Each busbar terminal in a breaker's cradle ends in a bridge contact: eleven copper fingers above and eleven below grip the breaker's conductor. Two of these parts, one on each side of the terminal, hold the fingers' pins. Sizes in mm, from the terminal's centreline and forward (f) from its moulded bay's floor:

- Terminal: 60 wide, 20 thick, front end at f 20, tapped M5 in each side at f 11.
- Pins: Ø3 ends at f 30, 16 and 27 above and below the centreline.
- Conductor: 64 x 20, tip at f 36.
- Bay: 64 high; its ribs start 32.2 to the side. M5 screws come through its floor, 18.5 to the side, 20.5 above and below.
- 2,000 A alternating current, still air.
- Short circuit, poles 95 apart, fingers 36 between contact points: 2 x 10⁻⁷ x 176,000²/0.095 x 0.036 = 2.3 kN sideways.
- 24,000 a year.

The plate must place four pins beside 2,000 A without heating up itself. Magnetic steel would be heated by the alternating field, so I use 2 mm stainless 304. At 24,000 a year a press tool pays, and the shape is symmetrical about the centreline, so one plate serves both sides.

The wall is 62 mm high and reaches 38 mm ahead of the bay's floor. The conductor is wider than the 60 mm between the walls and would strike them. A notch 22 mm high therefore runs back to 34 mm, 2 mm behind its tip.

Two feet bend inward behind the fingers. They start 13 mm from the centreline, 3 mm clear of the terminal. The sheet alone would give an M5 screw 2/0.8 = 2.5 turns; drawn collars make the thread 3.5 mm long, or 4.4 turns.

In a short circuit the wall needn't carry the 2.3 kN in bending: it meets the bay's ribs after 0.2 to 0.5 mm.

CAD program (CadQuery, mm):

```python
"""Cage plate, as it stands on the terminal's +x side.

The terminal's centreline is x = z = 0. The bay's floor is y = 376 and forward is -y, so f = 376 - y.
"""

import cadquery as cq

SIDES = (-1, 1)
BAR_W = 60
FRAME_FRONT = 320
BAY_FLOOR = 376
CAGE_MOUTH = 342
CAGE_SCREW_Y = 365
CAGE_T = 2
CAGE_COLLAR = 1.5
CAGE_FEET = [(s * 18.5, t * 20.5) for s in SIDES for t in SIDES]
BRIDGE_Y = 346
BRIDGE_Z = 16
BRIDGE_BACK_Z = 26
BRIDGE_PIN_D = 4
BRIDGE_BACK_PIN_D = 6
BRIDGE_BACK_PIN_Z = BRIDGE_BACK_Z + (BRIDGE_BACK_PIN_D - BRIDGE_PIN_D) / 2


def rect_pocket(y0, y1, width, radius):
    """A cutter along x with rounded corners, centred on z = 0."""
    return (
        cq.Workplane("YZ", origin=(0, (y0 + y1) / 2, 0))
        .rect(y1 - y0, width)
        .extrude(40)
        .edges("|X")
        .fillet(radius)
    )


def make_cage_plate():
    inner = BAR_W / 2
    outer = inner + CAGE_T
    front = BRIDGE_Y - 8
    bend_x, bend_y = inner - CAGE_T, BAY_FLOOR - 2 * CAGE_T

    plate = (
        cq.Workplane("XY")
        .moveTo(inner, front)
        .lineTo(outer, front)
        .lineTo(outer, bend_y)
        .tangentArcPoint((bend_x, BAY_FLOOR), relative=False)
        .lineTo(11, BAY_FLOOR)
        .lineTo(11, BAY_FLOOR - CAGE_T)
        .lineTo(bend_x, BAY_FLOOR - CAGE_T)
        .tangentArcPoint((inner, bend_y), relative=False)
        .close()
        .extrude(31, both=True)
    )
    plate = plate.cut(rect_pocket(BAY_FLOOR - 5.5, BAY_FLOOR + 2, 26, 1))
    plate = plate.edges("(|X and <Y) or (|Y and <X)").fillet(2)
    plate = plate.cut(rect_pocket(FRAME_FRONT, CAGE_MOUTH, 22, 1))  # room for the conductor's nose

    floor = cq.Workplane("XZ", origin=(0, BAY_FLOOR, 0))
    collars = floor.pushPoints(CAGE_FEET[2:]).circle((5 + CAGE_T) / 2).extrude(CAGE_T + CAGE_COLLAR)
    plate = plate.union(collars)  # drawn collars

    screw = cq.Workplane("YZ").center(CAGE_SCREW_Y, 0).circle(5.5 / 2).extrude(40)
    pins = (
        cq.Workplane("YZ")
        .pushPoints([(BRIDGE_Y, s * z) for s in SIDES for z in (BRIDGE_Z, BRIDGE_BACK_PIN_Z)])
        .circle(3.1 / 2)
        .extrude(40)
    )
    feet = floor.pushPoints(CAGE_FEET[2:]).circle(5 / 2).extrude(CAGE_T + CAGE_COLLAR)
    return plate.cut(screw).cut(pins).cut(feet)


result = make_cage_plate()
```
